This is the rotating core of a small milling spindle. Heights count upward from the tool's tip.

- Speed 60,000 rpm; motor torque 0.045 N m, peak 0.09 N m.
- Sliding on from above, all of 8 mm bore: bearings at 30 to 37, 43 to 50 and 104 to 111, spacers, and a motor rotor at 62 to 92. An M8 × 0.75 nut at 111 to 116 clamps them with 1.5 kN against a shoulder at 30.
- Inside, a collet: taper of 7.1° a side, 7.5 mm wide at 16, then a 5.49 mm guide at 34 to 45. A 5.19 mm drawbar follows above. Both slide 0.8 mm.
- Disc springs, 10 mm wide with a 5.2 mm bore, press on the upper end, at 118, with 150 to 200 N.
- A fixed nose surrounds it from 19 to 28 with an 11.3 mm bore. A spanner must hold the shaft from below.
- Fine abrasive dust at the lower end; 30 a year.

Taper and journals must stay true under wear, so the shaft is turned from 440C stainless, hardened to about 56 HRC and then ground. Journal, head, bore and taper are ground in one holding, which keeps the tool concentric with the bearings.

No grinding wheel leaves a sharp corner between journal and shoulder, at 30, and the bearing's edge clears a radius of only 0.3 mm. So a relief is turned there before hardening, 1 mm wide and 0.2 mm below the ground journal. The shoulder is ground too, to set the bearing square, so the relief also goes 0.1 mm into it, out to a diameter of 9 mm. The wheel's corner may then be as round as 0.5 mm, and the bearing still has a rim 1 mm wide to stand on. The relief leaves 22 mm² of section, still more than the thread's root.

The body is 8 mm in diameter. Below 30 it thickens to an 11 mm head, which forms the shoulder and leaves a 0.15 mm gap in the nose. Two flats, 10 mm apart, stand out below the nose for the spanner.

The bore is 5.5 mm for the collet and 5.2 mm for the drawbar, each with 0.01 mm of play. Between 47 and 68 it is 5.3 mm, so only the upper 50 mm need honing for the drawbar. Inside its chamfer the upper end face is only 7 mm wide, so the designer of the disc springs is asked to stand the stack on it with an inner rim; an outer rim, 10 mm wide, would hang 1.5 mm over the edge all round.

The thread's root is the weakest section: about 18 mm² carry 1.5 kN, or 83 MPa, which is low for this steel. The finished shaft is balanced.

The model, in build123d:

```python
"""Spindle shaft. Bearings, spacer, sleeves and the rotor's steel hub slide on, and the nut draws them all against the head with 1.5 kN.
That carries 1.4 N m against the motor's 0.09, and the motor's torque tightens the nut."""

from build123d import *

BOTH = (-1, 1)
CUT = Mode.SUBTRACT
LEAD_IN = 0.5
SHAFT_D = 8
COLLET_Z1 = 45
BEARING_AT = (30, 43, 104)
COLLET_BORE = 5.5
DRAWBAR_BORE = 5.2
SHAFT_FLATS = 10
NOSE_Z0 = 19
SHAFT_Z1 = 118
RELIEF_D = (7.6, 9)  # grinding relief: its floor in the journal, and how far it reaches out in the shoulder
RELIEF_Z = (BEARING_AT[0] - 0.1, BEARING_AT[0] + 1)
RELIEF_R = 0.2


def block(x0, x1, y0, y1, z0, z1, mode=Mode.ADD):
    with Locations(((x0 + x1) / 2, (y0 + y1) / 2, (z0 + z1) / 2)):
        Box(abs(x1 - x0), abs(y1 - y0), abs(z1 - z0), mode=mode)


def outline(corners, plane=Plane.XY):
    """A sketch through corners (u, v) or (u, v, radius)."""
    with BuildSketch(mode=Mode.PRIVATE) as sketch:
        with BuildLine():
            Polyline(*[c[:2] for c in corners], close=True)
        make_face()
        for u, v, radius in (c for c in corners if len(c) == 3 and c[2]):
            fillet(sketch.vertices().sort_by_distance((u, v, 0))[0], radius)
    return plane * sketch.sketch


def turned(profile, mode=Mode.ADD):
    """Revolves a profile of (diameter, z) or (diameter, z, radius) about z."""
    revolve(outline([(d / 2, *rest) for d, *rest in profile], Plane.XZ), Axis.Z, mode=mode)


def stepped(*steps, breaks=(LEAD_IN, LEAD_IN)):
    """A profile from its lowest z through steps of (diameter, z at which it ends), its two ends chamfered; a bore's breaks are negative."""
    z, *rest = steps
    points = [point for (d, z1), z0 in zip(rest, [z] + [end for _, end in rest]) for point in ((d, z0), (d, z1))]
    (d0, z0), (d1, z1), (a, b) = points[0], points[-1], breaks
    return [(d0 - 2 * a, z0)] * bool(a) + [(d0, z0 + abs(a)), *points[1:-1], (d1, z1 - abs(b))] + [(d1 - 2 * b, z1)] * bool(b)


SHAFT = stepped(16, (11, BEARING_AT[0]), (SHAFT_D, SHAFT_Z1)), [(7.5, 16), *stepped(24, (COLLET_BORE, COLLET_Z1 + 2), (5.3, SHAFT_Z1 - 50), (DRAWBAR_BORE, SHAFT_Z1), breaks=(0, 0))]


def hollow(outside, bore):
    turned(outside + bore[::-1])


with BuildPart() as shaft:
    hollow(*SHAFT)
    turned([(RELIEF_D[0], RELIEF_Z[0], RELIEF_R), (RELIEF_D[1], RELIEF_Z[0]), (RELIEF_D[1], RELIEF_Z[1]), (RELIEF_D[0], RELIEF_Z[1])], CUT)  # the wheel runs out here from journal and shoulder
    for s in BOTH:
        block(s * SHAFT_FLATS / 2, s * SHAFT_FLATS, -SHAFT_D, SHAFT_D, 0, NOSE_Z0, CUT)  # a spanner holds it here

result = shaft.part
```
